When a short circuit pulls down the moving core of a breaker's release, this piece goes with it and knocks a trip lever free with about 1 N, while it keeps the moving core electrically apart from the fixed core and the return spring. Heights count from the fixed core's top face: the moving core rests at 3.4 mm and must stop at 0.2 mm, the lever lies at -9.2 mm and should be hit after 0.8 mm of run-up, and the fixed core has a 3 mm bore down to -4.2 mm for a spring of 2.3 mm inside diameter, then a 1.8 mm guide hole. The moving core offers a 3.9 mm recess, 0.6 mm deep, and above it a 1.46 mm hole that is free for 2.9 mm; 1,000,000 a year.

The piece must insulate, strike and set the end of the stroke, so I mould it in PBT-GF30 as one stepped pin. The mould parts along the axis.

The shank is 1.6 mm thick, which leaves 0.1 mm all round in the guide hole and room inside the spring. It reaches 11.6 mm below the collar. At rest its tip is therefore at -8.4 mm, 0.8 mm above the lever.

The collar, 3.8 mm across and 0.8 mm thick, does three things. It sits in the 0.6 mm recess and stands out by 0.2 mm, so it lands on the fixed core first and holds the two steel faces apart. It overlaps the 3 mm bore by 0.4 mm all round, so it cannot sink in. And the spring presses on it and not on the moving core, which keeps it seated and insulates the core.

A 1.5 mm stub, 2 mm long and rounded at its end, is pressed into the 1.46 mm hole. It leaves 0.9 mm free above for what remains of the moulding gate.

The model, in build123d:

```python
"""Striker. Its tip frees the latch. The spring keeps its collar seated, which insulates the moving core from spring and fixed core.

Drawn along Y, tip down, with the origin in the collar's underside, which rests 3.2 mm above the fixed core's top face.
YOKE_LOW, STRIKER_Y and STRIKER_TIP are heights from the breaker's middle, where that face lies at -4.5 mm.
"""

from build123d import *

STRIP_T = 1.2
YOKE_PATH = [(-34.5, 6.6), (-21.6, 6.6), (-21.6, -12.1), (-34.5, -12.1)]
YOKE_LOW = YOKE_PATH[-1][1] + STRIP_T / 2
POLE_L = 7
STROKE = 3.2
STRIKER_Y = YOKE_LOW + POLE_L + STROKE
STRIKER_D, STRIKER_TIP, STRIKER_HEAD, STRIKER_STUB = 1.6, -12.9, (3.8, 0.8), 2  # 0.8 of run-up to the trip lever
PULL_D = 1.5


def outline(corners):
    """A face through corners (x, y) or (x, y, radius)."""
    with BuildSketch() as sketch:
        Polygon(*[corner[:2] for corner in corners], align=None)
        for x, y, *radius in corners:
            if radius:
                fillet(sketch.vertices().sort_by_distance((x, y, 0))[0], *radius)
    return sketch.face()


def headed(d, length, head):
    """The half section of a pin that hangs from its head."""
    return [(0, -length), (d / 2, -length), (d / 2, 0), (head[0] / 2, 0), (head[0] / 2, head[1]), (0, head[1])]


section = headed(STRIKER_D, STRIKER_Y - STRIKER_TIP, STRIKER_HEAD)[:-1]
top = STRIKER_HEAD[1] + STRIKER_STUB
with BuildPart() as striker:
    with BuildSketch():
        add(outline([*section, (PULL_D / 2, STRIKER_HEAD[1]), (PULL_D / 2, top, 0.3), (0, top)]))
    revolve(axis=Axis.Y)

result = striker.part
```
